A driverless truck has two lengthwise chassis beams under a flat deck. This part ties the beams together and carries the deck between them. Heights are from the floor, sideways positions from the truck's centre line.
- Beams: inner faces at 350 mm left and right.
- Deck: underside at 222 mm.
- Nothing may hang lower than 40 mm.
- Load: up to 6 kN downward from a rack and a travelling mast on the deck, anywhere along the part.
- Two cables, 6 and 7 mm thick, run lengthwise through it, at 200 and 214 mm to the right and 150 mm up.
- Dry indoor use.
- 80 a year.

The part spans 700 mm and has 180 mm of height to use, so a plate on edge does the job without flanges. I cut it by laser from 10 mm S235, 700 x 180 mm, and weld it to both beams and the deck.

The cables need a way through, so there is a 70 mm hole at 200 mm right, 150 mm up. One at 200 mm left makes the plate symmetrical from side to side, so either face can go to the front; a third sits at the centre.

The middle hole is the weak section. With 6 kN at mid-span on simple supports the moment is 6,000 x 0.7 / 4 = 1,050 N m, which gives about 25 MPa at the upper edge. The lower edge sits at 42 mm.

CAD program (CadQuery, mm):

```python
"""Cross plate."""

import cadquery as cq

SILL = 42
DECK = 230
PLATE, DECK_T = 10, 8
DECK_UNDER = DECK - DECK_T
LONGERON_X = 350

result = (
    cq.Workplane("XZ")
    .moveTo(0, (SILL + DECK_UNDER) / 2)
    .rect(2 * LONGERON_X, DECK_UNDER - SILL)
    .pushPoints([(x, 150) for x in (-200, 0, 200)])
    .circle(70 / 2)
    .extrude(-PLATE)
)
```
